The rod links an air piston to the plate that carries the tool. Use the face where it pushes on the piston as z = 0, with the plate at +z.

Behind that face, an 8 mm hole runs through 6.5 mm of piston parts, followed by an M8 nut 6.8 thick. An O-ring seals on the rod between z -4.5 and -2.5. Ahead, a 12 mm bush and seal run on the rod from z 0 to 39.7. The plate's back is at z 52.5. A 5 mm lock nut bears on it from behind and must be able to run back one more turn. A blind sleeve seats on the rod's end at z 63. Both take M10 x 1.25.

The rod passes through the seal thread first. It pushes with 804 N and sees 3.1 kN end blows, between -20 and 80 °C. Yearly need: 4,000.

A seal and bush need a smooth, rust-free surface, so I start with ground 303 stainless bar. Both ends are turned and threaded, and a centreless pass brings the shank to 11.96 mm for running play.

The shoulder at z 0 pushes the piston. Behind it the stud is 14.5 mm long, which lets 1.2 mm show past the nut. Its thread stops at z -5, so the O-ring sits on plain metal.

The full shank runs to z 40. A 1 mm taper down to 10.8 follows, which lets the seal climb on without meeting a sharp edge. Next come an 8.2 mm neck, 2.5 long, and 19.5 mm of M10 x 1.25. That leaves 4 mm of thread behind the lock nut.

The end blow gives 3,100 / 52.8 = 59 MPa in the neck. The M8 thread is the weakest section, at 3,100 / 36.6 = 85 MPa before tightening.

The part in FreeCAD (millimetres):

```python
"""Piston rod, from the free end of the piston's stud on z = 0 to the thread M10 x 1.25 in the yoke.

The shoulder, which is z = 0 in the brief, lies at z = 14.5 here.
"""

import FreeCAD as App
import Part
from FreeCAD import Vector

RUN_OUT = 15.5
BODY_L = 73
REAR_SEAT_DEPTH = 9.2
CAP_FLOAT = 0.2  # between cap and shoulder, so that the circlip goes home at all tolerances
YOKE_T = 14
YOKE_GAP = 2  # to the body when retracted: it can pinch, so the host machine guards it
RECESS_DEPTH = 6
ROD_THREAD = 10
COUPLING_FLOOR_Z = 2.5  # where the rod's end bears, from the head's underside
OVERTRAVEL = 1.5  # room past each end of the stroke; the rated blow squeezes a warm buffer by up to 1.2
BUFFER_T = 3.5
BUFFER_NECK_L = 1.2
BUFFER_BEAD_L = 0.8
BOSS_L = BUFFER_NECK_L + BUFFER_BEAD_L
NOSE_L = 5.5
PISTON_L = 10
PISTON_POCKET_DEPTH = NOSE_L + BOSS_L - BUFFER_T + OVERTRAVEL
MAGNET_T = 3
CARRIER_FLANGE_T, CARRIER_PLAY = 2.3, 0.2  # the flange takes the rear buffer's blow, and the magnet lies unclamped beside it
CARRIER_L = CARRIER_FLANGE_T + MAGNET_T + CARRIER_PLAY
CARRIER_CBORE_DEPTH = 3.5
PISTON_NUT_T = 6.8
ROD_D, ROD_PLAY = 12, 0.04
STUD_D, STUD_PLAY = 8, 0.04
STUD_TIP, STUD_THREAD_L = 1.2, 9.5
STUD_L = STUD_TIP + PISTON_NUT_T + CARRIER_L - CARRIER_CBORE_DEPTH + PISTON_L - PISTON_POCKET_DEPTH
ROD_LEAD_L, ROD_LEAD_D = 1, 10.8
ROD_NECK_D, ROD_NECK_L = 8.2, 2.5
ROD_THREAD_BEHIND = 9  # how far the thread reaches behind the yoke
ROD_THREAD_L = ROD_THREAD_BEHIND + YOKE_T - RECESS_DEPTH + COUPLING_FLOOR_Z
THREAD_CHAMFER = 0.8
REAR_SHOULDER_X = REAR_SEAT_DEPTH
REAR_BUFFER_X = REAR_SHOULDER_X - CAP_FLOAT
CARRIER_X = REAR_BUFFER_X + BUFFER_T + RUN_OUT
PISTON_NUT_X = CARRIER_X + CARRIER_CBORE_DEPTH - PISTON_NUT_T
ROD_X = PISTON_NUT_X - STUD_TIP
YOKE_X = BODY_L + YOKE_GAP + RUN_OUT
ROD_SHANK_L = YOKE_X - ROD_THREAD_BEHIND - ROD_NECK_L - ROD_X - STUD_L
ROD_L = STUD_L + ROD_SHANK_L + ROD_NECK_L + ROD_THREAD_L


def half_section(*corners):
    """The half section of a round piece, from corners given as (diameter, z)."""
    points = [Vector(d / 2, 0, z) for d, z in corners]
    return Part.Face(Part.makePolygon(points + points[:1]))


d, stud, c = ROD_D - ROD_PLAY, STUD_D - STUD_PLAY, THREAD_CHAMFER
shank_end = STUD_L + ROD_SHANK_L
neck_end = shank_end + ROD_NECK_L
section = half_section((0, 0), (STUD_D - 2 * c, 0), (STUD_D, c), (STUD_D, STUD_THREAD_L), (stud, STUD_THREAD_L + c),
                       (stud, STUD_L), (d, STUD_L), (d, shank_end - ROD_LEAD_L), (ROD_LEAD_D, shank_end), (ROD_NECK_D, shank_end),
                       (ROD_NECK_D, neck_end), (ROD_THREAD, neck_end),
                       (ROD_THREAD, ROD_L - c), (ROD_THREAD - 2 * c, ROD_L), (0, ROD_L))
rod = section.revolve(Vector(0, 0, 0), Vector(0, 0, 1), 360)

result = rod
Part.show(result)
```
